Please design the lengthwise member of the chassis of a floor-cleaning robot. There is one on each side, 100 a year.

Datum: floor level, under the middle of the body; x sideways, y forward. The floor plate lies on top of the member, its underside at z 282, and ends at y ±392. Cross members 40 mm wide meet the inner face at x 216, centred on y ±280. The drive wheel's leg is welded underneath at z 242; it is 104 long, centred on y −215, and spans x 216 to 256. A bumper block, also at z 242, runs from y 270 to 340.

Full, the robot weighs 2,700 N. Count half on each member, between the leg and the front cross member. The wheel also pushes up with 800 N at x 345, which twists the member. The underside gets wet.

The neighbours leave a 40 × 40 mm envelope and ask for flat faces on three sides. Square tube gives both, and sawing to length is all the shaping it needs. I use S235, 40 × 40 × 3, welded and then powder-coated with the chassis.

Half the weight in mid-span is the hard case: 1,350 N × 495 mm / 4 = 167 N m. With its rounded corners the tube has a section modulus of about 4,800 mm³, so the stress is 35 MPa, and 70 if a sill doubles the load.

The wheel stands 109 mm outside the tube's centre and twists it with 87 N m. A closed tube takes that at 87,000 / (2 × 37² × 3) = 11 MPa; an open channel would be far softer in twist.

It is 640 long, from y −300, flush with the rear cross member, to y 340, flush with the bumper block. The sawn ends are left open for push-in plugs.

The model, in FreeCAD:

```python
"""Rail. y is the brief's; x and z are measured from the tube's axis, which lies at x 236 (right) or -236 (left) and z 262."""

import FreeCAD as App
import Part
from FreeCAD import Vector

TUBE = 40
TUBE_WALL = 3
TUBE_R = 4.5
RAIL_Y = (-300, 340)


def oblong(size, r, start, end):
    """A square bar along y, centred on the axis, with its long edges rounded."""
    bar = Part.makeBox(size, end - start, size, Vector(-size / 2, start, -size / 2))
    long_edges = [e for e in bar.Edges if abs(e.Vertexes[0].Y - e.Vertexes[1].Y) > 1]
    return bar.makeFillet(r, long_edges)


def box_tube(size, wall, r, start, end):
    return oblong(size, r, start, end).cut(oblong(size - 2 * wall, r - wall, start, end))


result = box_tube(TUBE, TUBE_WALL, TUBE_R, *RAIL_Y)
Part.show(result)
```
